When a pipette tip is fitted, two hooks hold its 23.5 mm flange from below and this piece presses on it from above; when the hooks open, it follows the flange down 2 mm and pushes the tip out. Taking the flange's top as datum, two coil springs (4 mm outside, 2.8 mm inside) stand 7.8 mm each side of the axis against seats 8.1 mm up, and give 24 N together at a length of 6.5 mm. A piston with a 9 mm disc passes through the middle, and a socket stops 3 mm above the flange. The guide around it is 29.4 mm in diameter with flats 23.6 mm apart at front and back, between hooks that stand 12 mm each side of the axis, and leaves 1.75 mm of height above the flange. Plan for 20,000 pieces a year.

The job is to spread two spring forces over the flange and slide 2 mm without jamming. A flat plate with a hole does it, moulded in acetal because it slides in its guide at every tip change.

- It is 1.6 mm thick. That leaves the springs exactly their 6.5 mm, and 1.4 mm to the socket above.
- The outline is a 23.2 mm square whose corners are cut to a 29 mm circle. It has 0.2 mm of play in the guide and 0.4 mm to each hook, and the flats keep it from turning, so the springs stay upright.
- The 11.6 mm hole clears the piston's disc by 1.3 mm all round.
- Two tapered pegs, 3 mm high and 2.7 mm across at the base, stand inside the springs and keep them in place while the handle is put together.

All of it draws straight out of a two-plate mould.

The part in FreeCAD (millimetres):

```python
"""Abutment. It holds the flange down on the hooks, and pushes the tip out when they open."""

import FreeCAD as App
import Part
from FreeCAD import Vector

RING = 29
RING_FLATS = 23.2
RING_T = 1.6
RING_SPRING_X = 7.8

part = Part.makeCylinder(RING / 2, RING_T)
part = part.common(Part.makeBox(RING_FLATS, RING_FLATS, RING_T, Vector(-RING_FLATS / 2, -RING_FLATS / 2, 0)))
part = part.cut(Part.makeCylinder(5.8, RING_T))
part = part.multiFuse([Part.makeCone(1.35, 1.2, 3, Vector(x, 0, RING_T)) for x in (RING_SPRING_X, -RING_SPRING_X)])

result = part.removeSplitter()
Part.show(result)
```
